Along each side of a fan-cooled heat sink, something has to keep the air in, shield the thin fins and carry a flat duct panel; 4,000 a year are needed. Measured from the sink's module face, it stands on a ledge at 12 mm, against a 3 mm high shoulder, and the panel bears on it at 100 mm. The base is aluminium 6063, 300 mm long, its ledge will be cut to suit the part's thickness, the outer faces must finish flush, and the nearest fin is 15 mm in from there. The joint at the foot must be airtight and conduct to earth, and a hand may push inward with 250 N anywhere along the top.

The worst push is at a top corner, where the load spreads along the foot over about the wall's own height. The bending stress is then 6F/t²: 167 MPa for a 3 mm plate, right at the 170 MPa yield of 6063-T6, and 60 MPa for 5 mm. I take 5 mm, which still leaves about 10 mm of air channel beside the nearest fin.

From ledge to panel is 88 mm, and the length follows the base at 300 mm. That makes the part a plain rectangle, so an extruded 88 × 5 flat needs only sawing to length and deburring. Using the base's own alloy lets the foot be friction-stir welded from outside, which seals it and earths it in one step, and the two expand alike. Both are welded in T4 and then aged to T6 together, because welding in T6 would leave the foot soft just where it bends most. The foot keeps square corners to sit fully on the ledge and against the shoulder. The two top edges are rounded to 0.5 mm for hands, leaving a 4 mm flat land under the panel.

The part in FreeCAD (millimetres):

```python
"""End wall, drawn from its foot: z = 0 is the ledge, 12 mm from the sink's module face."""

import FreeCAD as App
import Part
from FreeCAD import Vector

LENGTH = 300  # along the air flow
HEIGHT = 100
BASE_T = 15
WALL_T = 5
WALL_EDGE_R = 0.5
REBATE = 3
SEAM_Z = BASE_T - REBATE
WALL_H = HEIGHT - SEAM_Z

wall = Part.makeBox(WALL_T, LENGTH, WALL_H, Vector(-WALL_T / 2, -LENGTH / 2, 0))
top_edges = [
    e
    for e in wall.Edges
    if abs(e.CenterOfMass.z - WALL_H) < 1e-6 and abs(e.CenterOfMass.y) < 1e-6
]
wall = wall.makeFillet(WALL_EDGE_R, top_edges)

result = wall
Part.show(result)
```
